Along the top of a storage bench's rear wall runs a member that carries the lid's hinges and ties the posts together. The frame is 1,106 mm long and the wall leaves 25 mm for its thickness. From mid-length, posts meet its underside at ±160 and ±530.5 mm, each with two 8 mm dowels 22 mm apart. End rails, 25 mm wide, meet its inner face at ±540.5 mm, with dowels 24 and 39 mm above the underside. Three hinges lie on top at 0 and ±420 mm, each with three 4 x 20 mm wood screws 25 mm apart on the centre line. The hinges' pins lie 25.5 mm behind that line, and the leaves end 12 mm in front of it. The hinges together pull up to 250 N, and a sitter may press 900 N down over one post or close beside it. Yearly need: 20,000.

A leaf that is pulled up at its pin heels on its front edge, 37.5 mm from the pin and 12 mm from the screws. So the nine screws together hold 250 x 37.5 / 12 = 780 N, about 87 N each. A 4 mm screw that is 17 mm deep in pine holds several hundred newtons, so pine holds them easily if they stay clear of edges and dowels. The rail is planed pine, 1,106 x 25 x 50 mm, cross-cut and bored. The 50 mm height is what the corner needs: the posts' dowel holes rise 16 mm from below, and the lower end-rail hole starts 4 mm above them, with about 7 mm of wood left over the upper one. The end-rail holes are also 16 mm deep, which leaves 9 mm to the outer face. On top are nine pilots of 2.6 mm, 21 mm deep, so that the screws don't split a rail only 25 mm thick or bottom out. A sitter's load comes in over the posts or close beside them, so it hardly bends the rail. The long edges are eased by 1.5 mm, which spares the cover that is pulled over them.

The model, in CadQuery:

```python
"""Hinge rail. The origin is its centre, 25 mm above the underside; +Y is the inner face, and +Z is up."""

import cadquery as cq

LID_L, OVERHANG = 1140, 3
BOX_L = LID_L - 2 * OVERHANG
COVER, WALL_FOAM = 1, 10  # thicknesses
RAIL_T, RAIL_W, TOP_RAIL_H = 25, 45, 50
ARRIS = 1.5  # the rails' eased edges
SKIN = 3
FRAME_L = BOX_L - 2 * (COVER + WALL_FOAM + SKIN)
WALL_X = (FRAME_L - RAIL_T) / 2
CROSS_X = (-160, 160)  # the two middle posts
POST_X = (-(FRAME_L - RAIL_W) / 2, *CROSS_X, (FRAME_L - RAIL_W) / 2)
DOWEL_HOLE = 8.1
DOWEL_DEEP = 16
PAIR, CORNER_PAIR = (-11, 11), (-1, 14)  # two dowels to a joint; at the top corners they clear the posts' dowels
PILOT = 2.6
PILOT_DEEP = 21
HINGE_X = (-420, 0, 420)
LEAF_HOLES = (-25, 0, 25)
HINGE_SCREW_X = [x + dx for x in HINGE_X for dx in LEAF_HOLES]
SIDES = (-1, 1)

post_dowels = (
    cq.Workplane("XY", origin=(0, 0, -TOP_RAIL_H / 2))
    .pushPoints([(x + d, 0) for x in POST_X for d in PAIR])
    .circle(DOWEL_HOLE / 2)
    .extrude(DOWEL_DEEP)
)
corner_dowels = (
    cq.Workplane("XZ", origin=(0, RAIL_T / 2, 0))
    .pushPoints([(s * WALL_X, z) for s in SIDES for z in CORNER_PAIR])
    .circle(DOWEL_HOLE / 2)
    .extrude(DOWEL_DEEP)
)
hinge_pilots = (
    cq.Workplane("XY", origin=(0, 0, TOP_RAIL_H / 2))
    .pushPoints([(x, 0) for x in HINGE_SCREW_X])
    .circle(PILOT / 2)
    .extrude(-PILOT_DEEP)
)

result = (
    cq.Workplane("XY")
    .box(FRAME_L, RAIL_T, TOP_RAIL_H)
    .edges("|X")
    .fillet(ARRIS)
    .cut(post_dowels)
    .cut(corner_dowels)
    .cut(hinge_pilots)
)
```
